- Joins a cornet slide's straight leg to its bent crook, end to end, and stops the slide when pushed home.
- Datum: the face that meets the fixed sleeve's mouth. The sleeve is 13.5 mm outside and 12.6 mm in bore.
- The leg, plain ground tube 12.56 mm in diameter, comes through the datum face and ends 4 mm in.
- The crook, 12 mm in diameter, starts at 4.15 mm. Its bend begins at 8 mm.
- A cross brace is brazed to the outside at 4 mm. Its 6 mm end is hollowed to a radius of 7.25 mm.
- The crook is silver-brazed in; the leg is soft-soldered later, standing in its sleeve.
- Pulled by hand, airtight, visible.
- Two per instrument, 1,000 a year.

Leg and crook differ by 0.56 mm. Turning the leg down to 12 mm would thin it just where it is gripped, so the ferrule takes up the step: 12.61 mm bore for the first 4 mm, 12.05 mm for the rest. Each joint has 0.05 mm for solder or braze.

The outside is 14.5 mm, which fits the brace's hollow and leaves 0.95 mm of wall over the leg. The face also overlaps the whole rim of the sleeve, so it makes a firm stop. The length of 8 mm ends where the crook starts to bend, and gives each tube about 4 mm of lap.

It is turned in C260 brass. Each end has a small rounded bead 1 mm wide, 0.2 mm proud, and the outside is silver-plated.

The model, in CadQuery:

```python
"""Stepped ferrule."""

import cadquery as cq

PIPE_D = 12  # the crook's outside
SLEEVE_BORE = 12.6
SLIDE_PLAY = 0.04
LEG_D = SLEEVE_BORE - SLIDE_PLAY
SOLDER_GAP = 0.05
FERRULE_L = 8
LARGE_FERRULE_D = 14.5


def make_ferrule(tube, d):
    bore, r = (tube + SOLDER_GAP) / 2, d / 2
    return (
        cq.Workplane("XZ")
        .moveTo(bore, 0)
        .lineTo(r, 0)
        .threePointArc((r + 0.2, 0.5), (r, 1))
        .lineTo(r, FERRULE_L - 1)
        .threePointArc((r + 0.2, FERRULE_L - 0.5), (r, FERRULE_L))
        .lineTo(bore, FERRULE_L)
        .close()
        .revolve(360, (0, 0), (0, 1))
    )


# one half is opened for a plain leg
leg = cq.Workplane("XY").circle((LEG_D + SOLDER_GAP) / 2).extrude(FERRULE_L / 2)
ferrule = make_ferrule(PIPE_D, LARGE_FERRULE_D).cut(leg)

result = ferrule
```
